Three equal posts hold up the high part of a sheet-metal guard beside an injection press. Heights are from the floor: each post starts on a 10 mm base plate and ends under a 60 mm square roof member at 2,238 mm. Two of them also have three 60 mm side rails welded against their outer face, with undersides at 702, 1,881 and 2,138 mm, and a crossbar against the front face at 2,140 mm. A post carries about 90 kg of sheet and frame, and must stand 300 N pushed sideways at its top even before the frame shares it. 120 posts a year, painted after welding.

Every rail that meets this post is 60 mm wide, so a 60 mm square tube gives flat faces and full-width welds on every side.

The sideways push sets the wall, not the weight. 300 N at the top of a 2,228 mm post makes 670 N m, and a 3 mm wall sees 57 MPa. A post on its own would lean 15 mm; welded to the rails it has the others to help it. As a column with a free top it would buckle only at about 37 kN, against 0.9 kN of load.

S235 tube is sawn square to 2,228 mm, the height between base plate and roof member. It has no holes, because the sheets are screwed to the rails. So one cut length serves all three places and can be turned any way round.

The model, in build123d:

```python
"""Cover leg. Its lower end lies on z = 0, which is the top of the base plate, 10 above the floor."""

from build123d import *

X, Y, Z = Vector(1, 0, 0), Vector(0, 1, 0), Vector(0, 0, 1)
ADD, CUT = Mode.ADD, Mode.SUBTRACT
STAND = (Align.CENTER, Align.CENTER, Align.MIN)
RIVET_NUT = {6: (9, 14), 8: (11, 16)}
height = 2300
wall = 5
tube_corner = 8
sheet_t = 2
hood_top = 2200
cover_top = height
hood_t = sheet_t
hood_tube, hood_wall, hood_foot = 60, 3, (120, 10)


def facing(spots, way):
    return [Location(Plane(Vector(s), z_dir=way)) for s in spots]


def boss(d, long, spots, along=Z, mode=ADD):
    with Locations(*facing(spots, along)):
        Cylinder(d / 2, long, align=STAND, mode=mode)


def drill(d, deep, spots, along=-Z):
    boss(d, deep, spots, along, CUT)


def box_tube(size, t=wall, r=tube_corner):
    """A hollow section along the longest of its three sizes, from the origin corner."""
    k = size.index(max(size))
    middle = Vector(*(0 if i == k else size[i] / 2 for i in range(3)))
    plane = Plane(middle, x_dir=(X, Y, Z)[(k + 1) % 3], z_dir=(X, Y, Z)[k])
    w, h = size[(k + 1) % 3], size[(k + 2) % 3]
    with BuildSketch(plane) as section:
        RectangleRounded(w, h, r)
        RectangleRounded(w - 2 * t, h - 2 * t, r - t, mode=CUT) if r > t else Rectangle(w - 2 * t, h - 2 * t, mode=CUT)
    extrude(section.sketch, size[k])


hood_leg_tops = (hood_top - hood_t, cover_top - hood_t - hood_tube)
size = (hood_tube, hood_tube, hood_leg_tops[1] - hood_foot[1])
holes = ()

with BuildPart() as tube:
    box_tube(size, hood_wall, 2 * hood_wall)
    if holes:
        drill(RIVET_NUT[6][0], hood_wall, holes)

result = tube.part
```
